Inside a wafer robot's forearm, a small gearmotor drives a wrist by a belt below the floor, and must be shifted to tighten it. Each robot has two such drives, so 300 pieces a year. Take the motor's axis as origin, with the wrist in the +x direction. The gearhead is 42 mm round, has a 22 x 3 mm pilot and M3 threads on radius 16.5, and sends its shaft down through a 45 mm opening in the floor. On one of the two drives the belt pulley's 39 mm flange turns in that opening, 1.25 mm below the floor's top face. Four M4 screws come up through the floor at x = -30 and -42, y = ±7, into a threaded block that lies on top. An M2.5 jack screw in that block pulls along the x axis, 2.7 mm above the floor, from behind x = -50. The belt loads the shaft with about 400 N, up to 20 mm below the floor's top face.

The gearhead hangs over an opening, so the plate is a short cantilever: gripped by its tail between floor and block, with the motor on its round end. I laser it from 5 mm stainless 304. The belt's 400 N acts 22 mm below the plate's middle, and 8.8 N m on the 24 x 5 mm left beside the front slots gives about 90 MPa, which 304 carries easily.

Four slots with 4 mm between end centres let it slide under loosened M4 screws. The jack screw pulls on an M2.5 thread in the tail's edge, 9 mm deep between the slots, so belt tension is set by a screw and not by hand.

The pulley's flange turns as near as 1.25 mm under the plate, where a 3 mm cap head would strike it, so the gearhead's M3 screws are countersunk flush. The pilot hole is 22.3 mm. The outline tapers from 43 mm round the motor to 25 mm at the tail.

CAD program (CadQuery, mm):

```python
"""Drive plate."""

import math
import cadquery as cq


def polar(r, angle, about=(0, 0)):
    return about[0] + r * math.cos(math.radians(angle)), about[1] + r * math.sin(math.radians(angle))


def both(*points):
    return [(x, side * y) for x, y in points for side in (1, -1)]


PITCH = {2.5: 0.45, 3: 0.5, 4: 0.7, 5: 0.8, 6: 1, 8: 1.25}
CLEAR = {2.5: 2.9, 3: 3.4, 4: 4.5, 5: 5.5, 6: 6.6, 8: 9}
CONE = 2.24  # a countersunk head, in thread diameters
SLOT_TRAVEL = 4
DRIVE_D = 42
GEARHEAD_PILOT = 22
DRIVE_PLATE_T = 5
DRIVE_SLOTS = both((-30, 7), (-42, 7))
DRIVE_TAIL = -50
TAIL_W = 25
TENSION_DROP = DRIVE_PLATE_T - 0.4  # the threaded block reaches this far down behind the tail to hold the jack screw, and stays clear of the floor, also on a thin plate
JACK_Z = DRIVE_PLATE_T - TENSION_DROP / 2

r = DRIVE_D / 2 + 0.5
# The sides are tangents to the round end and to a circle of the tail's width at DRIVE_TAIL
a = math.degrees(math.acos((TAIL_W / 2 - r) / -DRIVE_TAIL))
tail_y = TAIL_W / 2 / math.sin(math.radians(a))

plate = (
    cq.Workplane("XY")
    .moveTo(DRIVE_TAIL, -tail_y)
    .lineTo(*polar(r, -a))
    .threePointArc((r, 0), polar(r, a))
    .lineTo(DRIVE_TAIL, tail_y)
    .close()
    .extrude(DRIVE_PLATE_T)
    .edges("|Z and <X")
    .fillet(4)
)

# Gearhead pilot and belt tension slots
plate = (
    plate.faces(">Z")
    .workplane(origin=(0, 0, DRIVE_PLATE_T))
    .circle(GEARHEAD_PILOT / 2 + 0.15)
    .pushPoints(DRIVE_SLOTS)
    .slot2D(SLOT_TRAVEL + CLEAR[4], CLEAR[4])
    .cutThruAll()
)

# Gearhead screws, countersunk from below
plate = (
    plate.faces("<Z")
    .workplane(origin=(0, 0, 0))
    .polarArray(16.5, 45, 360, 4)
    .cskHole(CLEAR[3], CONE * 3, 90)
)

# Blind thread for the jack screw, drilled three pitches deeper
plate = (
    plate.faces("<X")
    .workplane(origin=(DRIVE_TAIL, 0, JACK_Z))
    .cboreHole(2.5 - PITCH[2.5], 2.5, 9, 9 + 3 * PITCH[2.5])
)

result = plate
```
